A servo motor needs its power inlet. The datum is the frame's flat outer face, with x along the row of pins and y to the rear.

The plug takes four 1.2 mm pins at x -4.8, -1.6, 1.6 and 4.8, with tips 8.4 mm up. Its nose fits a 12.4 x 5.4 mm mouth with its -x, +y corner filled by 2.2 mm. Its M2 screws are at (-10, 5.2), (10, 5.2) and (-10, -6.8).

The first three are wires cranked 3 mm back, 15° toward -x, between 0.9 above and 0.9 below the datum. The fourth is an earth stud already in the frame, with a hexagon 2.5 across flats below the datum.

The frame has a well 15.9 x 9.3 and 1.5 deep, centred at (0, 0.9), for an O-ring of 1 mm cord. In its floor is a 10 x 8 window at (-2.3, 0.9), behind which epoxy is poured later. No screws may go into the frame. Allow 100 N of cable pull, and IP65. 50,000 a year.

With no screws allowed, the epoxy behind the window has to hold the socket. Two walls reach through the window to 4.3 mm below the datum, and their lips form a T-slot that the resin fills. The resin's neck, 1.6 x 9.7 mm, sees 100 / 15.52 = 6.4 MPa at full cable pull.

The socket is moulded in PBT-GF30 round the three cranked pins and three M2 brass inserts, so neither can pull out. A slide in the mould forms the T-slot.

A neck of 14.3 x 7.7 mm leaves 0.8 mm all round in the well, which squeezes the O-ring by a fifth. The earth stud comes up through its own way: 3.1 mm wide for the hexagon, then 1.3 mm for the pin, with a cone between them to lead it in.

The shroud ends 9 mm up, 0.6 above the pins' tips, and guards them. The filled corner of its mouth admits the plug one way round only.

The model, in CadQuery:

```python
"""Power socket. z = 0 lies on the frame, +Y points to the rear, and the pins stand on the X axis."""

from math import cos, radians, sin, tan
import cadquery as cq

FRAME_W = 79.5
DRAFT = 1
BASE = (26, 17.5, 3)
BASE_SHIFT, SHROUD, SHROUD_WALL, SHROUD_CORNER, SHROUD_R, SHROUD_FLOOR = 0.8, (14, 7, 6), 0.8, 1.2, 0.6, 2.5
SHROUD_KEY = 2.2  # the filled corner of the mouth
POWER_SCREWS = [(-10, 5.2), (10, 5.2), (-10, -6.8)]
PIN_D, PIN_PITCH, PIN_TOP = 1.2, 3.2, 8.4
PIN_CRANK = 3
PIN_SLOPE = 60
PIN_TURN = 15
PIN_BEND = 1.8
PIN_FOOT = 27.8
EARTH_ROOM = 3.1
NECK = (14.3, 7.7, 1.4)
NECK_R = 2
NECK_AT = (0, 0.9)
WELL_H = 1.5
WINDOW = (10, 8)
WINDOW_AT = (-2.3, 0.9)
ANCHOR_H, ANCHOR_SLOT, ANCHOR_LIP = 4.3, (-1.8, 1.6), (0.9, 1.1)
INSERT_D = 3.2
INSERT_WAIST = (2.7, 1)
POWER_INSERT = 3
MOULD_PLAY, PIN_PLAY = 0.3, 0.1
*PIN_XS, EARTH_X = [(k - 1.5) * PIN_PITCH for k in range(4)]  # W, V, U, earth


def rounded(w, d, r):
    """A rectangle with rounded corners."""
    return cq.Sketch().rect(w, d).vertices().fillet(r)


def turned(points):
    """A round piece from its half section (radius, z)."""
    return cq.Workplane("XZ").polyline(points).close().revolve(360, (0, 0), (0, 1))


def anchor_slot(length):
    (front, rear), (lip, lip_h) = ANCHOR_SLOT, ANCHOR_LIP
    top = (0, (front + rear) / 2, -NECK[2])
    wide = cq.Workplane("XY", origin=top).rect(length, rear - front).extrude(-(ANCHOR_H - lip_h - NECK[2]))
    narrow = cq.Workplane("XY", origin=top).rect(length, rear - front - 2 * lip).extrude(-(ANCHOR_H - NECK[2]))
    return wide.union(narrow)


def socket_anchor():
    """Two walls that reach through the frame's window; their lips make a T-slot, which the potting fills and locks"""
    return (
        cq.Workplane("XY", origin=(*WINDOW_AT, -NECK[2]))
        .placeSketch(rounded(WINDOW[0] - MOULD_PLAY, WINDOW[1] - MOULD_PLAY, NECK_R))
        .extrude(NECK[2] - ANCHOR_H)
        .faces("<Z").edges().chamfer(0.3)
        .cut(anchor_slot(BASE[0]))
    )


def keyed(w, d, key):
    """Corners of a rectangle with the corner at -X +Y cut off."""
    return [(-w / 2, -d / 2), (w / 2, -d / 2), (w / 2, d / 2), (key - w / 2, d / 2), (-w / 2, d / 2 - key)]


PIN_RISE = PIN_CRANK / tan(radians(PIN_SLOPE)) / 2


def make_long_pin():
    """A phase pin. Its crank locks it in the moulding, and sets its tail back into the anchor's rear wall"""
    t = PIN_BEND * tan(radians(PIN_SLOPE / 2))  # from a corner of the path to the ends of its bend
    dy, dz = t * sin(radians(PIN_SLOPE)), t * cos(radians(PIN_SLOPE))
    path = (
        cq.Workplane("YZ")
        .moveTo(0, PIN_TOP)
        .lineTo(0, PIN_RISE + t)
        .tangentArcPoint((dy, PIN_RISE - dz), relative=False)
        .lineTo(PIN_CRANK - dy, dz - PIN_RISE)
        .tangentArcPoint((PIN_CRANK, -PIN_RISE - t), relative=False)
        .lineTo(PIN_CRANK, PIN_FOOT - FRAME_W / 2)
    )
    pin = cq.Workplane("XY", origin=(0, 0, PIN_TOP)).circle(PIN_D / 2).sweep(path)
    return pin.faces("<Z or >Z").edges().chamfer(0.3)


def make_insert(length):
    """A mould-in insert under z = 0; its waist holds it in the plastic. The knurl is left off"""
    r, (waist_d, waist_h) = INSERT_D / 2, INSERT_WAIST
    top, bottom = (waist_h - length) / 2, (-waist_h - length) / 2
    return turned([(0, 0), (r, 0), (r, top), (waist_d / 2, top), (waist_d / 2, bottom), (r, bottom), (r, -length), (0, -length)])


(w, d, h), (sw, sd, sh) = BASE, SHROUD
socket = (
    cq.Workplane("XY", origin=(0, -BASE_SHIFT, 0))
    .placeSketch(rounded(w, d, 0.6))
    .extrude(h, taper=DRAFT)
    .faces(">Z").edges().chamfer(0.3)
)
recess = cq.Workplane("XY", origin=(0, 0, h)).placeSketch(rounded(sw + 3, sd + 2.4, 1.5)).extrude(SHROUD_FLOOR - h)
corners = keyed(sw, sd, SHROUD_CORNER)
shroud = (
    cq.Workplane("XY", origin=(0, 0, SHROUD_FLOOR))
    .placeSketch(cq.Sketch().polygon(corners + corners[:1]).vertices().fillet(SHROUD_R))
    .extrude(h + sh - SHROUD_FLOOR, taper=0.5)
)
# the mouth takes the plug one way round only
mouth = (
    cq.Workplane("XY", origin=(0, 0, h + sh))
    .polyline(keyed(sw - 2 * SHROUD_WALL, sd - 2 * SHROUD_WALL, SHROUD_KEY))
    .close()
    .extrude(SHROUD_FLOOR - h - sh, taper=0.5)
)
socket = socket.cut(recess).union(shroud).cut(mouth)
rim = socket.faces(">Z").val().innerWires()[0].Edges()
socket = socket.newObject(rim).chamfer(0.25)

# the neck that carries the O-ring, the anchor, and the way for the earth pin
neck = cq.Workplane("XY", origin=(*NECK_AT, 0)).placeSketch(rounded(*NECK[:2], NECK_R)).extrude(-NECK[2])
room_r, hole_r = EARTH_ROOM / 2, (PIN_D + PIN_PLAY) / 2
earth_way = turned([
    (0, -WELL_H),
    (room_r, -WELL_H),
    (room_r, 0.2),
    (PIN_D, 0.2),
    (hole_r, 0.2 + PIN_D / 2),
    (hole_r, 0.2 + h),
    (0, 0.2 + h),
]).translate((EARTH_X, 0, 0))
socket = socket.union(neck).union(socket_anchor()).cut(earth_way)

# what the power socket is moulded round: the three phase pins and the three inserts
long_pin = make_long_pin().rotate((0, 0, 0), (0, 0, 1), PIN_TURN)
for x in PIN_XS:
    socket = socket.cut(long_pin.translate((x, 0, 0)))
power_insert = make_insert(POWER_INSERT)
for x, y in POWER_SCREWS:
    socket = socket.cut(power_insert.translate((x, y, h)))

result = socket
```
